Design the thumb stick for a toy's remote; each remote has two, so 200,000 a year. It sits on a bought gimbal and swings 25° each way about two crossed axes.

All heights are from the gimbal's pivot. The gimbal's lever is 4 mm round, with two flats 3 mm apart between heights 7 and 12 mm, where it ends. The gimbal's body reaches 12.4 mm out from the lever's axis and 3.5 mm up. The circuit board lies 7.5 mm below the pivot.

The remote's face bulges round the stick as part of a ball centred on the pivot, with an outer radius of 19.6 and an inner one of 18 mm. Its window is 25 mm square with 9 mm corner radii, and the window's outer rim is rounded by 0.4 mm. The stick should keep that window closed as it moves. A thumb pushes on the top, about 20 mm above the bulge, with up to 10 N.

A surface that keeps its distance from the face while it swings must be a ball about the same pivot. So the stick carries a skirt of 17.5 mm radius, 0.5 mm inside the face, in one ABS moulding with its stalk.

The skirt reaches 75° from the stick's axis. At 25° on one axis the window's farthest corner lies 72° away, so it stays closed. With both axes pushed, the near corner stops the stalk at about 24° each, and the far one opens by nearly 3 mm; I accept that.

The stalk is 9.2 mm thick and clears the window's straight edge by 0.6 mm or so at full swing. It is hollow from the top, which avoids a thick section that would sink. Its socket is 0.05 mm tight on the lever, and the flats stop it turning. Eight notches in the top, 40.5 mm above the pivot, keep the thumb from slipping.

The model, in CadQuery:

```python
"""Stick. Its origin is the gimbal's pivot."""

from math import radians, sin, sqrt
import cadquery as cq

PRESS = 0.05  # interference of pressed plastic pieces; each is also trapped, pinned or keyed
SKIRT_R = 17.5
STICK_LENGTH = 40.5
STICK_D = 9.2
LEVER_D = 4
LEVER_FLAT = 1.5
LEVER_H = 12


def lever_flat(less, z0, z1):
    """The gimbal lever's end, round with two flats."""
    flats = cq.Workplane("XY", origin=(0, 0, z0)).rect(LEVER_D + 1, 2 * LEVER_FLAT - less).extrude(z1 - z0)
    return cq.Workplane("XY", origin=(0, 0, z0)).circle((LEVER_D - less) / 2).extrude(z1 - z0).intersect(flats)


inner, hem, top = SKIRT_R - 1.2, radians(15), STICK_D / 2 - 0.3
on_ball = lambda r, x: (x, sqrt(r * r - x * x))
low = SKIRT_R * sin(hem)
outer_hem, inner_hem = on_ball(SKIRT_R, low)[::-1], on_ball(inner, low)[::-1]

stick = (
    cq.Workplane("XZ")
    .moveTo(*outer_hem)
    .threePointArc(on_ball(SKIRT_R, 12), on_ball(SKIRT_R, STICK_D / 2 + 0.8))
    .lineTo(STICK_D / 2, SKIRT_R + 0.2)
    .lineTo(top, STICK_LENGTH - 0.6)
    .lineTo(top - 0.6, STICK_LENGTH)
    .lineTo(2.5, STICK_LENGTH)
    .lineTo(2.1, LEVER_H + 1.3)
    .lineTo(0, LEVER_H + 1.3)
    .lineTo(0, LEVER_H - 5)
    .lineTo(4, LEVER_H - 5)
    .lineTo(*on_ball(inner, 4.1))
    .threePointArc(on_ball(inner, 11), inner_hem)
    .close()
    .revolve(360, (0, 0, 0), (0, 1, 0))
)

# crown for the thumb
crown = (
    cq.Workplane("XY", origin=(0, 0, STICK_LENGTH - 0.8))
    .polarArray(3.5, 0, 360, 8)
    .rect(3, 1)
    .extrude(0.8)
)

result = stick.cut(crown).cut(lever_flat(PRESS, LEVER_H - 5, LEVER_H))
```
